This cover shuts a switch mechanism and takes its forces. Zero is its underside, on the shaft axis. Below lie a room of 16.2 mm radius and channels 12.9 mm wide to y ±47.4 mm and 12.7 mm wide to x ±34 mm. Four 2.9 mm screws, heads 5.5 × 2.4 mm, stand 35 × 20 mm apart; keep below 4.5 mm, where the lid's interlock bracket begins. Its 4 mm pegs at x ±10.75, y ±17.5 mm come down to 0 and centre the lid on the cover's edge; its 6.5 mm bosses at x ±18, y ±18 mm come down to 2.1 mm. The star wheel's 13 mm journal enters 2 mm, with stop lugs 16° wide at 55° and 235°, from 8.5 to 11 mm radius; it turns 110° anticlockwise. Its two lobes, at −7.3 to −2.8 mm, sweep the room out to nearly 16 mm radius, but beyond 14 mm they leave 0 to 20° and 180 to 200° free. A cam rim, 15.7 mm in radius, lies at −10 mm and can push up with 500 N. The 8 × 5 mm shaft, its long side along x in ON, turns 90° anticlockwise and must stay near ON or OFF when its coupler is removed. The star, held by its springs, keeps it from turning back between them, but leaves it 20° loose outwards. Screwdrivers need 8 mm passages at x ±12 and ±30, y ±28 mm. Quantity: 50,000 yearly.

A 500 N thrust on a thin plate asks for stiffness, so I use glass-filled polyamide, 4 mm thick. Moulding gives the bearing and stops in the same shot. The four screws sit close round the cam and take about 125 N each. Their heads are sunk 2.4 mm, flush with the top.

The underside has a 13.2 mm bearing, 2 mm deep, and two tracks whose ends stop the star's lugs after 110°. Two sectors reach down to 0.2 mm above the cam's rim and back it when it is forced up.

The shaft passes a 10.2 mm hole. Two square corners in it stand 0.2 mm off the shaft's flats in ON and again in OFF, so the loose shaft can stray only about 3° past either position.

Arms cover the channels, and the edge is cut back round the screwdriver passages. The arms along y stand 0.3 mm off the bracket's pegs.

The model, in OpenSCAD:

```openscad
// Mechanism cover.

$fn = 96;
eps = 0.01;

DRAFT = 0.5;
PLAY = 0.2;
THIN = 2;
WALL = 3;
THROW = 90;
SINK_D = 6;
DETENT_SPRING_FITTED = 28;
POLE_XS = [-30, -12, 12, 30];
TERMINAL_Y = 28;
DRIVER_ROOM = 8.6;
LEAD = 20;
STAR_THROW = THROW + LEAD;
RAMP_RS = [12, 15.5];
FOLLOWER_L = 66;
FOLLOWER_W = 12;
ON_R = 13.5;
STAR_HUB_D = 13;
STAR_BORE = 9.8;
STOP_RS = [8.5, 11];
STOP_ANGLE = 55;
STOP_HALF = 8;
STOP_H = 2;
BACKING_RS = [14, 16.5];
BACKING_ANGLES = [0, 20];
THRUST_GAP = 0.1;  // over the star's stop lugs, through which the cover backs a forced cam
SLIDER_W = 12.4;
SLIDER_H = 9.5;
SLIDER_SEAT = 5.8;
SHAFT_BAR = [8, 5];
COVER_SCREWS = [35, 20];
COVER_T = 4;
CLEAR_D = 3.3;
BOSS_D = 6.5;
COVER_SINK = 2.4;
BACKING_H = SLIDER_H + 0.3;
DETENT_Y = ON_R + SLIDER_SEAT;

// A place and its twin, half a turn about z.
module both_ends() {
    for (turn = [0, 180]) rotate(turn) children();
}

module cover_holes() {
    for (x = [-1, 1], y = [-1, 1])
        translate([x * COVER_SCREWS[0] / 2, y * COVER_SCREWS[1] / 2]) children();
}

// The supply and the load end of each pole.
module pole_ends(y) {
    for (x = POLE_XS, side = [-1, 1]) translate([x, side * y]) children();
}

function arc(r, start, end, steps = 48) =
    [for (i = [0 : steps]) let (a = start + (end - start) * i / steps) r * [cos(a), sin(a)]];

module sector(radii, start, end) {
    polygon(concat(arc(radii[1], start, end), arc(radii[0], end, start)));
}

// The room of cam, follower and sliders, grown by a wall.
module housing_plan(wall) {
    difference() {
        union() {
            circle(RAMP_RS[1] + 0.7 + wall);
            square([FOLLOWER_L + 2 + 2 * wall, FOLLOWER_W + 0.7 + 2 * wall], center = true);
            square([SLIDER_W + 0.5 + 2 * wall, 2 * (DETENT_Y + DETENT_SPRING_FITTED + 0.1 + wall)],
                   center = true);
            cover_holes() circle(d = BOSS_D);
        }
        pole_ends(TERMINAL_Y) circle(DRIVER_ROOM / 2 - PLAY);
    }
}

flat = SHAFT_BAR[1] / 2 + PLAY;

module cover_plan() {
    difference() {
        union() {
            housing_plan(THIN);
            offset(r = (BOSS_D + THIN) / 2) square(COVER_SCREWS, center = true);
        }
        circle(STAR_BORE / 2 + PLAY);
    }
    // with the lid off, these corners keep the shaft in line with the coupler
    both_ends() translate([flat, -flat - WALL]) square(WALL);
}

// A rib under the cover, narrowing downwards on all its sides.
module backing() {
    inset = BACKING_H * tan(DRAFT);
    root = 1;  // reaches into the cover
    room = 2 * BACKING_RS[1];
    intersection() {
        rotate_extrude()
            polygon([
                [BACKING_RS[0] + inset, -BACKING_H],
                [BACKING_RS[1] - inset, -BACKING_H],
                [BACKING_RS[1], 0],
                [BACKING_RS[1], root],
                [BACKING_RS[0], root],
                [BACKING_RS[0], 0]
            ]);
        rotate(BACKING_ANGLES[0]) rotate([DRAFT, 0, 0])
            translate([0, 0, -room / 2]) cube(room);
        rotate(BACKING_ANGLES[1]) rotate([-DRAFT, 0, 0])
            translate([0, -room, -room / 2]) cube(room);
    }
}

difference() {
    linear_extrude(COVER_T) cover_plan();

    // close to the cam's thrust, and sunk under the interlock bracket
    cover_holes() {
        translate([0, 0, -eps]) cylinder(d = CLEAR_D, h = COVER_T + 2 * eps);
        translate([0, 0, COVER_T - COVER_SINK]) cylinder(d = SINK_D, h = COVER_SINK + eps);
    }

    // the star's bearing
    translate([0, 0, -eps]) cylinder(d = STAR_HUB_D + PLAY, h = STOP_H + eps);

    // their ends stop the star
    both_ends() rotate(STOP_ANGLE) translate([0, 0, -eps])
        linear_extrude(STOP_H + THRUST_GAP + eps)
            sector([STOP_RS[0] - 0.5, STOP_RS[1] + 0.5], -STOP_HALF, STAR_THROW + STOP_HALF);
}

// back the cam's rim when a welded pole is forced
both_ends() backing();
```
